This is the load-bearing lower half of a drone's folding arm, with its origin on the vertical fold axis at the joint with the cover, x outward. To fold, it turns 112 degrees clockwise, seen from above, on an 8 mm post above a 13.6 mm thrust ring at z = -6; a keyed 12.2 mm cam, its plate at z = -0.95, presses down with 25 to 30 N through two lobes 0.8 mm high, which lie on the x axis, one on each side, when the arm is open, are 8 degrees wide at the tip, and whose flanks each take 15 degrees of turn, and must hold the arm against the body's stops at both ends. It carries a motor at (76.5, -2.5), z = 4.6, by three M2 screws on a 9 mm circle, a 40 x 12 x 0.8 speed controller and a three-core lead of 1.3 mm wires, takes 1.9 N of thrust and 10 N in a drop, and receives the cover's 3.6 mm bosses, ending at z = -2.5, at (9.6, 0), (62.3, -0.8) and (88.3, -4).

The arm is a trough in ABS with 1.2 mm walls, 6 mm deep along the beam and 11 mm at the pod. Moulding gives seats, ribs and pivot in one piece.

At the axis a 12.4 mm sleeve with an 8.2 mm bore runs on the post. Two humps on its top are spaced so that at either stop the lobes still stand 0.25 mm up a flank. The spring therefore keeps pushing the arm onto the stop. Webs carry the sleeve into the walls and to the first screw tower.

The motor stands on a hollow pedestal, 16.2 mm across with a 1.8 mm top, so its screws go in from below without a thick lump. Ledges along the trough stiffen it against twist, ribs locate the controller, and a slotted fork grips the lead close to the axis, where folding moves it least. The pod's two vents run up to the joint, so they need no slides.

The part in build123d (millimetres):

```python
"""Front right arm bottom."""

import functools
import math
from build123d import *

WALL, EDGE_R = 1.2, 1
DRAFT, SHUT_OFF = 1, 3.5  # degrees: on ribs and bosses; on walls with a notch, where the mould's halves shut on each other
CLEAR_D = 1.9
COUNTERBORE_D = 3.6
BOSS_D, TOWER_D, SPIGOT = 3.6, 5.9, 0.8  # a boss stands SPIGOT deep in the tower that faces it
ARM_L, MOTOR_OFFSET = 76.5, 2.5  # the motor's place along and beside the arm
FOLD = {"front": 112, "rear": 41}  # until the front pod nears the rear arm, and the rear pods still let the pack out
ARM_HALF, ARM_TAPER, BEAM_END = 9.5, 0.036, 60  # half width at the pivot, its loss for each mm
ARM_DEPTH = 6
TONGUE_L = 16  # the front arm reaches behind its pivot
HEEL = [(-24.9, -9.4), (-22.6, -13)]  # the end of the rear arm's heel, which lies against the flank
HEEL_FROM = -12
HEEL_HOLE_D = 2.6
HEEL_RIM = 0.5
FLANK_LINE, BEAD_W, BEAD_H = [(-13.3, -10), (1.7, 7.3)], 1.4, 0.5  # where the front arm leaves the body, and the bead round it there
POD_TURN, POD_R, POD_DEPTH = -7, 16.3, 11
POD = [(POD_R, POD_R, POD_R), (-5.5, POD_R, 8), (-21.5, 8.2, 6), (-21.5, -8.2, 6), (-5.5, -POD_R, 8), (POD_R, -POD_R, POD_R)]
VENT_FROM, VENT_TO, VENT_DEPTH = 1.3, 10.6, 4.6
ARM_SCREW_X, POD_SCREW_X, ARM_TOWER_Z, POD_WEB = 9.6, (-14.3, 11.9), -1.7, 10.8
PIVOT_D = 8
PIVOT_PLAY = 0.2
SLEEVE_D = 12.4
SLEEVE_TOP = -2
CAM_RISE = 0.8
CAM_FLANK = 15
CAM_TIP = 8
CAM_SEAT = 0.25
LEAD_D = 1.3
LEAD_GRIP = (7, 5.1, 1.3)
ESC_X, ESC_L, ESC_W, ESC_T, ESC_Z, ESC_RIBS = 33, 40, 12, 0.8, -2.4, (-13, 13)  # speed controller
RIB_HALF = 0.52
SEAT_D, SEAT_T, MOTOR_BOLTS_R = 16.2, 1.8, 4.5  # motor seat
MOTOR_Z = 4.6


def slope(degrees):
    return math.tan(math.radians(degrees))


def rectangle(x0, x1, y0, y1, r=0):
    return [(x0, y0, r), (x1, y0, r), (x1, y1, r), (x0, y1, r)]


def outline(corners, inset=0, z=0):
    """A closed wire through corners (x, y, radius), moved inward by one inset, or by one for each edge."""
    count = len(corners)
    insets = inset if isinstance(inset, list) else [inset] * count
    points = [Vector(c[0], c[1], z) for c in corners]
    hand = math.copysign(1, sum(points[i - 1].cross(points[i]).Z for i in range(count)))
    ways = [(points[(i + 1) % count] - points[i]).normalized() for i in range(count)]
    inward = [Vector(-w.Y, w.X) * hand for w in ways]
    bends = []
    for i, corner in enumerate(corners):
        a, b = ways[i - 1], ways[i]
        p, q = points[i] + inward[i - 1] * insets[i - 1], points[i] + inward[i] * insets[i]
        tip = p + a * ((q - p).cross(b).Z / a.cross(b).Z)
        radius = corner[2] if len(corner) > 2 else 0
        if radius:
            radius = max(radius - math.copysign(1, a.cross(b).Z * hand) * (insets[i - 1] + insets[i]) / 2, 0.3)
        half = math.acos(a.dot(b)) / 2
        run = radius * math.tan(half)
        bends.append((tip - a * run, tip + (b - a).normalized() * radius * (1 / math.cos(half) - 1), tip + b * run, radius))
    edges = []
    for (start, middle, end, radius), following in zip(bends, bends[1:] + bends[:1]):
        if radius:
            edges.append(Edge.make_three_point_arc(start, middle, end))
        if (following[0] - end).length > 1e-5:
            edges.append(Edge.make_line(end, following[0]))
    return Wire(edges)


def tier(corners, levels):
    """A solid through an outline at several levels (height, inset)."""
    return Solid.make_loft([outline(corners, inset, z) for z, inset in levels], ruled=True)


def rounded(solid, radius, *heights):
    """A solid with its level edges at those heights rounded."""
    return solid.fillet(radius, [edge for edge in solid.edges() if edge.bounding_box().size.Z < 0.01 and any(abs(edge.center().Z - z) < 0.01 for z in heights)])


def prism(corners, z0, z1, inset=0, draft=DRAFT):
    """An outline drawn from z0 to z1; it narrows on the way by the draft."""
    return tier(corners, [(z0, inset), (z1, inset + abs(z1 - z0) * slope(draft))])


def pin(at, d, z0, z1, draft=DRAFT):
    """A round boss or core pin, d across at z0, that narrows toward z1."""
    height, plane = abs(z1 - z0), Plane((at[0], at[1], z0), x_dir=(1, 0, 0), z_dir=(0, 0, z1 - z0))
    return Solid.make_cone(d / 2, d / 2 - height * slope(draft), height, plane) if draft else Solid.make_cylinder(d / 2, height, plane)


def block(x0, x1, y0, y1, z0, z1, draft=DRAFT, r=0):
    """A rib, pad or pocket of those sizes at z0, narrowing toward z1."""
    return prism(rectangle(*sorted((x0, x1)), *sorted((y0, y1)), r), z0, z1, draft=draft)


def rib(start, end, thick, top, foot):
    """A straight rib between two points, thicker toward its foot."""
    way = Vector(*end) - Vector(*start)
    return Plane((*start, 0), x_dir=way) * block(0, way.length, -thick / 2, thick / 2, top, foot, -0.6)


def tower(at, top, foot):
    """The hollow post that a screw passes through; the boss of the other half stands in its top."""
    return pin(at, TOWER_D, top, foot, -0.6)


def tower_bores(at, top, foot):
    """The seat for the boss and the screw's hole in a tower; and the counterbore from outside."""
    way = math.copysign(1, top - foot)
    seat = top - way * (SPIGOT + WALL)
    return [pin(at, BOSS_D + 0.1, top - way * SPIGOT, top + way, -6), pin(at, CLEAR_D, seat - way, top, 0)], pin(at, COUNTERBORE_D, seat, foot - way, -0.6)


def turned(point, degrees):
    v = Vector(*point).rotate(Axis.Z, degrees)
    return (v.X, v.Y)


def sector(middle, *levels):
    """A slice of a face cam about the z axis, through levels (height, angle): its flanks are helical."""
    def slice_at(z, angle):
        return outline([turned((r, 0), middle + k * angle / 2) for r, k in ((1, -1), (15, -1), (15, 0), (15, 1), (1, 1), (1.5, 0))], z=z)

    return Solid.make_loft([slice_at(*level) for level in levels], ruled=True)


def collar(outer, inner, z0, z1):
    """A ring of those diameters at z0, with draft on both walls toward z1."""
    return pin((0, 0), outer, z0, z1).cut(pin((0, 0), inner, z0, 2 * z1 - z0, -DRAFT))


POD_PLACE = Location((ARM_L, -MOTOR_OFFSET, 0), (0, 0, POD_TURN))


def arm_half_width(x):
    return ARM_HALF - ARM_TAPER * x


def inner_edge(end):
    """The tip of the tongue or heel, and the direction from the pivot to where its inner edge leaves the round root."""
    tip = Vector(-TONGUE_L, -arm_half_width(-TONGUE_L)) if end == "front" else Vector(*HEEL[0])
    return (tip.X, tip.Y), math.degrees(math.atan2(tip.Y, tip.X) - math.acos(ARM_HALF / tip.length)) % 360


def beam_plan(end):
    """The arm from above: round about the pivot, then straight to the tip of the tongue or heel."""
    tip, tangent = inner_edge(end)
    side = 90 - math.degrees(math.atan(ARM_TAPER))
    knuckle = turned((ARM_HALF / math.cos(math.radians((tangent - side) / 2)), 0), (tangent + side) / 2)
    heel = [HEEL[1], (HEEL_FROM, -arm_half_width(HEEL_FROM))] if end == "rear" else []
    return [(BEAM_END, arm_half_width(BEAM_END)), (*knuckle, ARM_HALF), tip, *heel, (BEAM_END, -arm_half_width(BEAM_END))]


def heel_face():
    """The outer face of the heel at the seam: its origin at the heel's end, X toward the crease, Z outward."""
    along = (Vector(HEEL_FROM, -arm_half_width(HEEL_FROM)) - Vector(*HEEL[1])).normalized()
    return Plane(HEEL[1], x_dir=along, z_dir=(along.Y, -along.X, 0))


@functools.cache
def arm_bottom_shape(end, wall=0):
    """The lower half of an arm as one solid; with a wall, the room inside it."""
    start, radius = (1, 0.4) if wall else (0, EDGE_R)
    beam = tier(beam_plan(end), [(start, wall - start * slope(2)), (wall - ARM_DEPTH, wall + (ARM_DEPTH - wall) * slope(2))])
    cup = tier(POD, [(start, wall - start * slope(3)), (wall - POD_DEPTH, wall + (POD_DEPTH - wall) * slope(3))])
    with BuildPart() as bottom:
        add(beam if wall else rounded(beam, radius, -ARM_DEPTH))
        add(POD_PLACE * rounded(cup, radius, wall - POD_DEPTH))
    return bottom.part


def vents():
    """The two slots in the outer face of a pod."""
    return [POD_PLACE * prism([(10.5, side * VENT_FROM), (19, side * VENT_FROM), (19, side * (VENT_TO + 4)), (10.5, side * (VENT_TO - 1.2))], -VENT_DEPTH, 1, draft=-1.5) for side in (1, -1)]


def arm_screws():
    return [(ARM_SCREW_X, 0), *[tuple((POD_PLACE * Location((x, 0, 0))).position)[:2] for x in POD_SCREW_X]]


def motor_bolts():
    return [turned((MOTOR_BOLTS_R, 0), 120 * k) for k in range(3)]


def cam_humps(end):
    """The two humps on an arm's sleeve, that the cam's lobes cross between open and folded."""
    foot = FOLD[end] - CAM_TIP + 2 * CAM_FLANK * CAM_SEAT / CAM_RISE
    middle = FOLD[end] / 2 * (1 if end == "front" else -1)
    track = collar(SLEEVE_D, PIVOT_D + PIVOT_PLAY, SLEEVE_TOP, SLEEVE_TOP + CAM_RISE)
    return [track & sector(middle + turn, (SLEEVE_TOP, foot), (SLEEVE_TOP + CAM_RISE, foot - 2 * CAM_FLANK)) for turn in (0, 180)]


def beside_flank(near, far, reach=6):
    """A strip across the front arm, between two distances outside the flank of the body."""
    start, end = (Vector(*p) for p in FLANK_LINE)
    along = (end - start).normalized()
    out = along.rotate(Axis.Z, -90)
    return [(p.X, p.Y) for p in (start - along * reach + out * near, start - along * reach + out * far, end + along * reach + out * far, end + along * reach + out * near)]


def heel_seam(z0, z1):
    """The fine groove between the rear arm's side and its heel."""
    ends = [Vector(HEEL_FROM, abs(z) * slope(SHUT_OFF if z > 0 else 2) - arm_half_width(HEEL_FROM), z) for z in (z0, z1)]
    return Solid.make_loft([Wire.make_polygon([p + (0, 0.25, 0), p + (-0.7, -0.5, 0), p + (0.6, -0.5, 0)]) for p in ends], ruled=True)


def heel_eye(grow, top, depth):
    """The hole in the heel, or its rim. It runs up to the seam."""
    left, right, low = 1.5 - grow, 1.5 + HEEL_HOLE_D + grow, -3.1 - grow
    radius = HEEL_HOLE_D / 2 - 0.1 + grow
    eye = outline([(left, top), (left + 0.1, low, radius), (right - 0.1, low, radius), (right, top)])
    face = heel_face()
    leaning = Plane(face.offset(HEEL_RIM + top).origin, z_dir=face.z_dir - (0, 0, slope(SHUT_OFF)))
    return Solid.extrude(face.offset(-depth) * Face(eye), face.z_dir * (depth + 2)).split(leaning, keep=Keep.BOTTOM)


def arm_bottom_hollows():
    """What opens downward: the pivot's bore, the screws' counterbores and the hollow under the motor seat."""
    bore = pin((0, 0), PIVOT_D + PIVOT_PLAY, SLEEVE_TOP, -ARM_DEPTH - 1, -0.6)
    lead_in = pin((0, 0), PIVOT_D + PIVOT_PLAY + 1.9, -ARM_DEPTH - 0.3, -ARM_DEPTH + 0.8, 45)
    under_seat = POD_PLACE * pin((0, 0), SEAT_D - 2 * WALL, MOTOR_Z - SEAT_T, -POD_DEPTH - 1, -DRAFT)
    return [bore, lead_in, under_seat, *[tower_bores(at, ARM_TOWER_Z, -POD_DEPTH)[1] for at in arm_screws()]]


@functools.cache
def make_arm_bottom(end):
    skin, floor, pod_floor = arm_bottom_shape(end), WALL / 2 - ARM_DEPTH, WALL / 2 - POD_DEPTH
    root, inner, outer = arm_screws()
    with BuildPart() as bottom:
        add(skin)
        if end == "front":
            add(arm_bottom_shape(end, -BEAD_H) & prism(beside_flank(0.4, 0.4 + BEAD_W), 0, EDGE_R - ARM_DEPTH, draft=2))
        else:
            add(heel_eye(0.8, 0, 0.5))
            add([heel_eye(0, 1, 1.7), heel_seam(0, -ARM_DEPTH)], mode=Mode.SUBTRACT)
        add([arm_bottom_shape(end, WALL), *vents()], mode=Mode.SUBTRACT)
        # pivot sleeve with the humps of the detent, and the fork that grips the lead with a tenth of squeeze
        add([pin((0, 0), SLEEVE_D, SLEEVE_TOP, floor, -DRAFT), *cam_humps(end)])
        x, y, z = LEAD_GRIP
        fork = [block(x - 0.6, x + 0.6, y - 2.5, y + 2.5, z + 1.4, floor, -0.6), block(x - 0.5, x + 0.5, y, arm_half_width(x) - 0.7, -0.3, floor, -0.6)]
        add([piece.cut(block(x - 1, x + 1, y - 0.9 * LEAD_D, y + 0.9 * LEAD_D, z - 1.1 * LEAD_D, z + 2, -DRAFT)) for piece in fork])
        # motor seat and screw towers
        add(POD_PLACE * pin((0, 0), SEAT_D, MOTOR_Z, pod_floor, -DRAFT))
        add([tower(root, ARM_TOWER_Z, floor), tower(inner, ARM_TOWER_Z, pod_floor)])
        add(POD_PLACE * block(6, POD_SCREW_X[1] + TOWER_D / 2, -TOWER_D / 2, TOWER_D / 2, ARM_TOWER_Z, pod_floor, -0.6, 2))
        add(POD_PLACE * block(POD_SCREW_X[1], POD_R - 0.9, -VENT_FROM + 0.1, VENT_FROM - 0.1, ARM_TOWER_Z - 0.3, pod_floor + 1, -0.6))
        # webs that carry sleeve, towers and motor seat into the walls
        reach = arm_half_width(ARM_SCREW_X) - 0.7
        add([rib((ARM_SCREW_X, -reach), (ARM_SCREW_X, reach), WALL, ARM_TOWER_Z - 0.1, floor), rib((SLEEVE_D / 2 - 0.5, 0), root, 2 * WALL, SLEEVE_TOP - 0.2, floor)])
        add([rib((x, side * (SLEEVE_D / 2 - 0.7)), (x_end, side * reach), WALL, SLEEVE_TOP - 0.1, floor) for side in (1, -1) for x, x_end in ((1.5, ARM_SCREW_X - 1), (-1, -1.1))])
        add(POD_PLACE * rib((POD_SCREW_X[0], -POD_WEB), (POD_SCREW_X[0], POD_WEB), WALL, ARM_TOWER_Z - 0.1, pod_floor))
        add([rib((ESC_X + ESC_L / 2 + 0.3, side * (arm_half_width(BEAM_END) - 0.9)), (ARM_L - 6, side * 4.5 - MOTOR_OFFSET), 1.5, -0.4, pod_floor) & Pos(0, 0, WALL / 2) * skin for side in (1, -1)])
        # ledges that stiffen the channel against twist; rests and end stop of the speed controller
        add([rib(*[(x, side * (arm_half_width(x) - 1.35)) for x in (ARM_SCREW_X, ESC_X + ESC_L / 2 + 0.9)], 1.4, ESC_Z - 0.15, floor) for side in (1, -1)])
        for x in ESC_RIBS:
            for side in (1, -1):
                wall = side * (arm_half_width(ESC_X + x) - 0.7)
                add(block(ESC_X + x - RIB_HALF, ESC_X + x + RIB_HALF, side * (ESC_W / 2 - 1), wall, ESC_Z, floor, -0.6))
                add(block(ESC_X + x - RIB_HALF, ESC_X + x + RIB_HALF, side * (ESC_W / 2 + 0.15), wall, ESC_Z, -0.3, 0.6))
        add(block(ESC_X + ESC_L / 2 + 0.25, ESC_X + ESC_L / 2 + 1.2, -3, 3, ESC_Z + ESC_T, floor, -0.6))
        add(arm_bottom_hollows(), mode=Mode.SUBTRACT)
        add([hole for at in arm_screws() for hole in tower_bores(at, ARM_TOWER_Z, -POD_DEPTH)[0]], mode=Mode.SUBTRACT)
        add([POD_PLACE * pin(at, d, MOTOR_Z - SEAT_T - 1, MOTOR_Z + 1, 0) for at, d in [((0, 0), 4.4), *[(at, 2.3) for at in motor_bolts()]]], mode=Mode.SUBTRACT)
    return bottom.part


result = make_arm_bottom('front')
```
